Between a chuck's body and its spindle shank we need a plate on which the body can be shifted and clamped. Height 0 is the joint face, positive toward the jaws.

The body is 127 mm across. Six M6 screws hold it, on a 114 circle at 30° and every 60°, reaching to height -11. Four flat-ended M12 screws push inward at height 9.5, at 45° and every 90°, with 8.5 mm points that must stop at 22 mm radius. Over the centre, the chuck leaves a recess 47 mm across with its ceiling at 16.5; it moves 0.5 mm any way.

The shank's end is a plain 37.3 mm cylinder reaching height 2, with four M4 threads, 10 mm deep, on a 29 circle at 88° and every 90°. A 16 mm bar passes through. Cutting puts 450 N on the jaws at height 71.5 and 18 N m on the joint. The joint must run true to the shank. Quantity: 400 a year.

The plate needs a flat sliding face, threads and a boss that the setting screws won't dent. C45 allows all three: it is turned from a sawn slug, and only the boss is induction hardened.

At 13 mm thick, the plate gives the M6 screws 11 mm of thread. The boss is 44 mm across, which puts the M12 points at the radius asked, and 16.3 mm high. The 0.2 mm gap above it helps to keep chips in the bore.

The shank is pressed into a seat 0.04 mm tight. The seat runs 2 mm up into the boss, which leaves 13 mm of grip behind the shank's lead-in. Four M4 screws, sunk 6.3 mm into the boss, secure it. Their counterbores leave only 1 mm to the 19 mm bore, but the setting screws push between them, where the boss is solid. The joint face is ground last, with the shank in place, so that it runs true to it.

CAD program (build123d, mm):

```python
"""Backplate."""

from build123d import *

BODY_D = 127
EDGE = 0.5
RECESS_Z = 16.5
PLATE_T = 13
BOSS_D, BOSS_Z = 44, RECESS_Z - 0.2  # the narrow gap keeps chips in the bore
SEAT_Z, TIGHT = 2, 0.04  # the shank's press seat
HEAD_D = 37.3
KEYWAY_ANGLE = 88
SHANK_BORE = 19
MOUNT_M, MOUNT_CIRCLE, MOUNT_ANGLES = 6, 114, range(30, 360, 60)
LOCK_CIRCLE = 29
LOCK_ANGLES = range(KEYWAY_ANGLE, 360, 90)
LOCK_Z = 10
M4_HOLE = 4.5
M4_CBORE = 8
UP = (Align.CENTER, Align.CENTER, Align.MIN)
DOWN = (Align.CENTER, Align.CENTER, Align.MAX)


def on_circle(d, angles):
    return Locations(*[Rot(0, 0, a) * Pos(d / 2, 0) for a in angles])


with BuildPart() as plate:
    Cylinder(BODY_D / 2, PLATE_T, align=DOWN)
    chamfer(plate.edges().filter_by(GeomType.CIRCLE), EDGE)
    Cylinder(BOSS_D / 2, BOSS_Z, align=UP)
    Hole(SHANK_BORE / 2)
    chamfer(plate.edges().group_by(Axis.Z)[-1], EDGE)
    with Locations((0, 0, SEAT_Z)):
        Cylinder((HEAD_D - TIGHT) / 2, PLATE_T + SEAT_Z, align=DOWN, mode=Mode.SUBTRACT)
    with on_circle(MOUNT_CIRCLE, MOUNT_ANGLES):
        Hole(MOUNT_M / 2)
    with Locations((0, 0, BOSS_Z)), on_circle(LOCK_CIRCLE, LOCK_ANGLES):
        CounterBoreHole(M4_HOLE / 2, M4_CBORE / 2, BOSS_Z - LOCK_Z)

result = plate.part
```
